Wires cross from a fixed cabinet to its steel door in a hanging loop, and something inside the door must hold the door end of that loop. The bundle, up to 18 mm thick, runs upright and is held by a cable tie 44 mm behind the door's inner face. The door's earth wire ends there too, in a ring for an M5 screw, 20 mm behind the same face. Allow for a 50 N tug on the bundle in any direction, and for the door being opened throughout its life indoors. Four doors in each product carry one, which makes 2400 a year.

I fold an angle from 2 mm DC01, 40 mm high. Its 22 mm foot is welded to the door, so no screw shows in front. Its leg stands 54 mm off the sheet, with the free corners rounded by 4 mm because wires and hands pass there.

The tie goes through two slots, 6 × 2 mm, with a 5 mm bridge between them centred at 44 mm. The bundle lies on the flat of the leg and cannot slide off the end.

A 50 N tug across the leg bends it most at the fold: 50 × 42/(40 × 2²/6) = 79 MPa, which DC01 stands.

The earth screw has an M5 thread at 20 mm. Two millimetres of sheet gives only 2.5 turns, enough for a ring terminal but not for hard tightening. The thread and a 12 mm circle round it, on the side where the wires lie, are masked when the door is painted: the ring must seat on bare steel, as paint under it would creep and loosen the earth joint.

CAD program (FreeCAD, mm):

```python
"""Tie bracket. Welded inside a door, it holds the hinge loop and takes the earth wire; the wires lie on its face at x = 0"""

import FreeCAD as App
import Part
from FreeCAD import Vector
import math

T = 2  # sheet; every bend has an inside radius of one thickness
TIE_SLOT, TIE_BRIDGE = 6, 5  # a tie passes two slots, round the bridge between them
DOOR_TIE_Y = 46  # this and the next count from the door's front, 2 mm outside its inner face at y = 0
DOOR_EARTH_Y = 22
X, Y, Z = Vector(1, 0, 0), Vector(0, 1, 0), Vector(0, 0, 1)

high = 40
top = DOOR_TIE_Y + 8

# A folded section, drawn out along z
low = -high / 2
bend = Vector(T, 2 * T, low)
diagonal = Vector(-math.sqrt(0.5), -math.sqrt(0.5), 0)
section = Part.Wire([
    Part.LineSegment(Vector(20, 0, low), Vector(T, 0, low)).toShape(),
    Part.Arc(Vector(T, 0, low), bend + diagonal * (2 * T), Vector(-T, 2 * T, low)).toShape(),
    Part.LineSegment(Vector(-T, 2 * T, low), Vector(-T, top, low)).toShape(),
    Part.LineSegment(Vector(-T, top, low), Vector(0, top, low)).toShape(),
    Part.LineSegment(Vector(0, top, low), Vector(0, 2 * T, low)).toShape(),
    Part.Arc(Vector(0, 2 * T, low), bend + diagonal * T, Vector(T, T, low)).toShape(),
    Part.LineSegment(Vector(T, T, low), Vector(20, T, low)).toShape(),
    Part.LineSegment(Vector(20, T, low), Vector(20, 0, low)).toShape(),
])
bracket = Part.Face(section).extrude(Z * high)

corners = [e for e in bracket.Edges if abs(e.CenterOfMass.y - top) < 1e-3 and abs(e.Length - T) < 1e-3]
bracket = bracket.makeFillet(4, corners)

# A pair of slots; the wires lie along z
cutters = []
for side in (-1, 1):
    y = DOOR_TIE_Y - T + side * (TIE_BRIDGE + T) / 2
    cutters.append(Part.makeBox(T, T, TIE_SLOT, Vector(-T, y - T / 2, -TIE_SLOT / 2)))

cutters.append(Part.makeCylinder(5 / 2, 3 * T, Vector(0, DOOR_EARTH_Y - T, 0), -X))

result = bracket.cut(cutters).removeSplitter()
Part.show(result)
```
